Lower leg member of a walking exoskeleton, right side: it joins the knee drive's rail to a sprung foot. Datum: the ankle axis, and the floor of the rail; sizes in mm.

- Rail: a groove 48.3 wide and 8 deep, free from 118 below the knee to its end at 312. Twelve rows of M5 threads, 33 apart across, lie 161 to 298.5 below the knee at 12.5 pitch. Knee to ankle must set from 355 to 485.
- Foot: a steel eye with its thrust washers, 7.7 thick in all, centred 15.5 inboard of the rail's floor, on a 12 mm pin. It swings 25 degrees toes down and 15 up.
- A coil spring 13.6 across presses on the foot 22 behind the pin, its top leaning back by 14 degrees. Its force must be adjustable. Between spring and foot lies a plunger 13.8 across with a 1 mm chamfer, which must come to rest on the bar when the foot is square to the leg, its lower face then 9 below the pin, measured along the spring's axis.
- An M10 stop screw bears on the foot 20 ahead of the pin, its top leaning forward by 20 degrees, with 5.5 kN at each step.
- Splashes and dust. 100 a year.

Rail, ankle fork, spring and stop have to keep their places to each other, so I mill them as one piece from 7075-T6 plate and anodise it.

The upper part is 48 wide and 8 thick and fills the groove. Four rows of counterbored holes at 25, twice the rail's pitch, give 352 to 489.5 in steps of 12.5, with two rows screwed each time. Above the ankle the bar steps inward to reach the foot.

The fork is 20 wide with a 7.8 slot, so the eye and its washers have 0.1 of play and each cheek is 6.1 thick. If the pin takes 5.5 kN, it presses on them with 5,500 / (2 × 6.1 × 12) = 38 MPa.

Behind the fork a 14 mm bore guides the spring, and an M16 thread at its top takes a plug that sets the force. In front an ear gives the M10 screw about 10 of full thread, which runs on into the cheeks, and has a cross hole for a lock screw. Three pockets take out weight.

CAD program (FreeCAD, mm):

```python
"""Right shank bar."""

import math
import FreeCAD as App
import Part
from FreeCAD import Vector

SHANK = 452
PITCH = {2.5: 0.45, 3: 0.5, 4: 0.7, 5: 0.8, 6: 1, 10: 1.5, 16: 2}
CLEAR = {2.5: 2.9, 3: 3.4, 4: 4.5, 5: 5.5, 6: 6.6}
COUNTERBORE = {3: 6.2, 4: 7.6, 5: 9.2, 6: 11}
PRESS = 0.01
RAIL_Z = 9
LIP_Z = 1
BAR_W = 48
ROW_X, ROW_PITCH, FIRST_ROW = 16.5, 25, -61
ROW_STEP = ROW_PITCH / 2
RAIL_ROWS = [FIRST_ROW - ROW_STEP * k for k in range(8, 20)]
SHANK_TOP, SHANK_SEAT, JOG, FORK_Z, FORK_R = -227, 5.2, (-353, -388), (-16.5, 3.5), 24
SHANK_ROWS = [RAIL_ROWS[6] - ROW_PITCH * k for k in range(4)]
FORK_MID = -6.5
SLOT_TOP = 14
WINDOW = (0, -16, 7)
ANKLE_PIN_D = 12
THRUST_T = 1.5
EYE_T = 4.7
SLOT_W = EYE_T + 2 * THRUST_T + 0.1
SPRING_LEVER = 22
SPRING_SLANT = 14
SPRING_BORE = 14
SPRING_SEAT = -9
SPRING_TOP = 43
PLUNGER_CHAMFER = 1
ADJUSTER_D, ADJUSTER_THREAD, BORE_MOUTH = 16, 12, (16.5, 22)  # the mouth lets the adjuster past the bar
STOP_LEVER = 20
STOP_SLANT = 20
EAR_TOP = 32
EAR_HALF = 7.5
STOP_SCREW_D = 10
STOP_THREAD_END = 10
LOCK_AT = 27
FLIP = App.Rotation(Vector(1, 0, 0), 180)


def sin(a):
    return math.sin(math.radians(a))


def tan(a):
    return math.tan(math.radians(a))


def rows(ys):
    return [(x, y) for y in ys for x in (-ROW_X, ROW_X)]


def pos(x, y, z):
    return App.Placement(Vector(x, y, z), App.Rotation())


def below(points, z):
    return [App.Placement(Vector(x, y, z), FLIP) for x, y in points]


def outline(corners):
    """A face through corners (x, y) or (x, y, radius)."""
    edges, ends = [], []
    for before, here, after in zip([corners[-1], *corners], corners, [*corners[1:], corners[0]]):
        p = Vector(here[0], here[1], 0)
        a = (Vector(before[0], before[1], 0) - p).normalize()
        b = (Vector(after[0], after[1], 0) - p).normalize()
        r, half = here[2] if len(here) > 2 else 0, math.degrees(a.getAngle(b)) / 2
        ends.append((p + a * (r / tan(half)), p + (a + b).normalize() * (r / sin(half) - r), p + b * (r / tan(half))))
    for (start, middle, end), following in zip(ends, [*ends[1:], ends[0]]):
        if (end - start).Length > 1e-6:
            edges.append(Part.Arc(start, middle, end).toShape())
        edges.append(Part.LineSegment(end, following[0]).toShape())
    return Part.Face(Part.Wire(edges))


def prism(corners, z, height):
    return outline(corners).translated(Vector(0, 0, z)).extrude(Vector(0, 0, height))


def spun(profile):
    """The solid of revolution about Z of points (radius, z)."""
    points = [Vector(r, 0, z) for r, z in profile]
    face = Part.Face(Part.makePolygon([*points, points[0]]))
    return face.revolve(Vector(0, 0, 0), Vector(0, 0, 1), 360)


def drill_point(d, depth):
    return [(d / 2, -depth), (0, -depth - d / 2 / tan(59))]


def drilled(d, depth):
    return spun([(0, 0), (d / 2, 0), *drill_point(d, depth)])


def through(d, depth):
    return spun([(0, 0), (d / 2, 0), (d / 2, -depth), (0, -depth)])


def tapped(m, depth):
    core = m - PITCH[m]
    return spun([(0, 0), (m / 2, 0), (m / 2, -depth), (core / 2, -depth), *drill_point(core, depth + 2 * PITCH[m])])


def counterbored(m, seat, depth):
    return spun([(0, 0), (COUNTERBORE[m] / 2, 0), (COUNTERBORE[m] / 2, -seat), (CLEAR[m] / 2, -seat), (CLEAR[m] / 2, -depth), (0, -depth)])


def ankle_lines(hand):
    """Z runs up the spring's bore, and up the stop screw."""
    return [App.Placement(Vector(0, 0, 0), App.Rotation(Vector(0, 0, 1), hand * slant))
            * App.Placement(Vector(hand * x, 0, FORK_MID), App.Rotation(Vector(1, 0, 0), -90))
            for slant, x in ((SPRING_SLANT, -SPRING_LEVER), (-STOP_SLANT, STOP_LEVER))]


SPRING_LINE, STOP_LINE = ankle_lines(1)
SPRING_DEPTH = round(SPRING_TOP - SPRING_SEAT - (PLUNGER_CHAMFER + 0.1) / tan(59), 2)  # the plunger's chamfer rests in the drill's cone
LIGHTENING = [([(-18, 103), (16, 103), (16, 85), (6, 85)], 3), ([(-17, 83), (15, 68), (15, 59), (-17, 72)], -3), ([(-13, 57), (13, 52), (13, 37), (-13, 42)], -6)]  # corners from the pin, and floor


def flat_of(place):
    return place.Base.x, place.Base.y


def make_right_shank_bar():
    """Drawn about the ankle, X forward, Y up the leg, Z outward; the rail's floor is at Z = 9. Its holes and the rail's rows set knee to ankle from 352 to 489.5, in steps of 12.5."""
    half, top, jog = BAR_W / 2, SHANK + SHANK_TOP, [SHANK + y for y in JOG]
    rear = [flat_of(SPRING_LINE * pos(x, 0, z)) for x, z in ((-10.2, SPRING_TOP), (-9.5, -5))]
    front = [flat_of(STOP_LINE * pos(x, 0, z)) for x, z in ((EAR_HALF - 1, 2), (EAR_HALF, EAR_TOP), (-EAR_HALF - 1, EAR_TOP))]  # the ear
    bar = prism([(-half, top, 4), (-half, rear[0][1] + (-half - rear[0][0]) * tan(SPRING_SLANT), 3.2), (*rear[0], 1), (*rear[1], 20), (-14, -FORK_R, 20), (14, -FORK_R, 20), (*front[0], 20), (*front[1], 1),
                 (*front[2], 3.2), (half, front[2][1] + (half - front[2][0]) / tan(STOP_SLANT), 10), (half, top, 4)], FORK_Z[0], RAIL_Z - FORK_Z[0])

    # seen from the front: the step inward
    side = prism([(top + 1, LIP_Z), (top + 1, RAIL_Z), (jog[0] - 8, RAIL_Z), (jog[1], FORK_Z[1], 12), (-FORK_R - 1, FORK_Z[1]), (-FORK_R - 1, FORK_Z[0]), (jog[1], FORK_Z[0]), (jog[0], LIP_Z, 12)], -BAR_W, 2 * BAR_W)
    upright = App.Placement(Vector(0, 0, 0), App.Rotation(Vector(1, 1, 1), 120))  # X to Y, Y to Z, Z to X
    bar = bar.common(side.transformed(upright.toMatrix()))

    for corners, floor in LIGHTENING:
        bar = bar.cut(prism([(x, y, 2.7) for x, y in corners], floor, 20))

    # the fork
    bar = bar.cut(Part.makeBox(2 * BAR_W, BAR_W, SLOT_W, Vector(-BAR_W, SLOT_TOP - BAR_W, FORK_MID - SLOT_W / 2)))
    x, y, width = WINDOW
    bar = bar.cut(prism([(x - width / 2, y - FORK_R, 2.7), (x + width / 2, y - FORK_R, 2.7), (x + width / 2, y, 2.7), (x - width / 2, y, 2.7)], FORK_MID, FORK_R))

    holes = [(through(ANKLE_PIN_D + PRESS, FORK_Z[1] - FORK_Z[0]), pos(0, 0, FORK_Z[1]))]
    for place in below(rows(SHANK + y for y in SHANK_ROWS), LIP_Z):
        holes.append((counterbored(5, SHANK_SEAT, RAIL_Z - LIP_Z), place))
    for place in below([(0, SHANK + y - ROW_STEP) for y in SHANK_ROWS[:2]], LIP_Z):
        holes.append((through(8.5, RAIL_Z - LIP_Z), place))
    holes.append((drilled(*BORE_MOUTH), SPRING_LINE * pos(0, 0, SPRING_TOP + BORE_MOUTH[1])))
    spring_bore = spun([(0, 0), (ADJUSTER_D / 2, 0), (ADJUSTER_D / 2, -ADJUSTER_THREAD), (SPRING_BORE / 2, -ADJUSTER_THREAD), *drill_point(SPRING_BORE, SPRING_DEPTH)])
    holes.append((spring_bore, SPRING_LINE * pos(0, 0, SPRING_TOP)))
    holes.append((tapped(STOP_SCREW_D, EAR_TOP - STOP_THREAD_END), STOP_LINE * pos(0, 0, EAR_TOP)))  # it runs on into the cheeks, which steady the tip
    holes.append((through(4, FORK_Z[1] - FORK_MID), pos(*flat_of(STOP_LINE * pos(0, 0, LOCK_AT)), FORK_Z[1])))
    for hole, place in holes:
        bar = bar.cut(hole.transformed(place.toMatrix()))
    return bar.removeSplitter()


result = make_right_shank_bar()
Part.show(result)
```
